A circuit board sits on a robot's 3 mm MDF deck, and its soldered pins stick out 1.4 mm underneath. Something has to hold it off the wood at each of its four screws.

Measured from the screw's axis: the board's hole is 3.2 mm, the deck's is 3.4 mm, and the nearest soldered pin is centred 5.8 mm away. The screw is M3 x 12. It passes through the 1.6 mm board, your piece and the deck, into a 4 mm high locking nut that it must fill.

The load is only the screw's clamping and the push of plugs going on. It's a dry classroom product. We need 1,200 a year, as cheap as they come.

The height has a window. It must exceed the 1.4 mm pins, and the screw leaves 12 − 1.6 − 3 − 4 = 3.4 mm at most. The deck's own 3 mm MDF falls inside it: 1.6 mm of air under the pins, and 0.4 mm of screw beyond the nut. So the piece is a plain ring, laser-cut from offcuts of that sheet, at almost no material cost.

The hole is 3.4 mm, as in the deck, so the screw drops through both. The outside is 8 mm, which gives a 2.3 mm wide ring to clamp on. Its edge stays 1.8 mm from the centre of the nearest pin, so it doesn't sit on solder. Both faces are alike, so it can't be fitted the wrong way up.

CAD program (CadQuery, mm):

```python
"""Board spacer."""

import cadquery as cq

MDF = 3
SPACER_D = 8
SPACER_HOLE = 3.4

spacer = (
    cq.Workplane("XY")
    .circle(SPACER_D / 2)
    .circle(SPACER_HOLE / 2)
    .extrude(MDF)
)

result = spacer
```
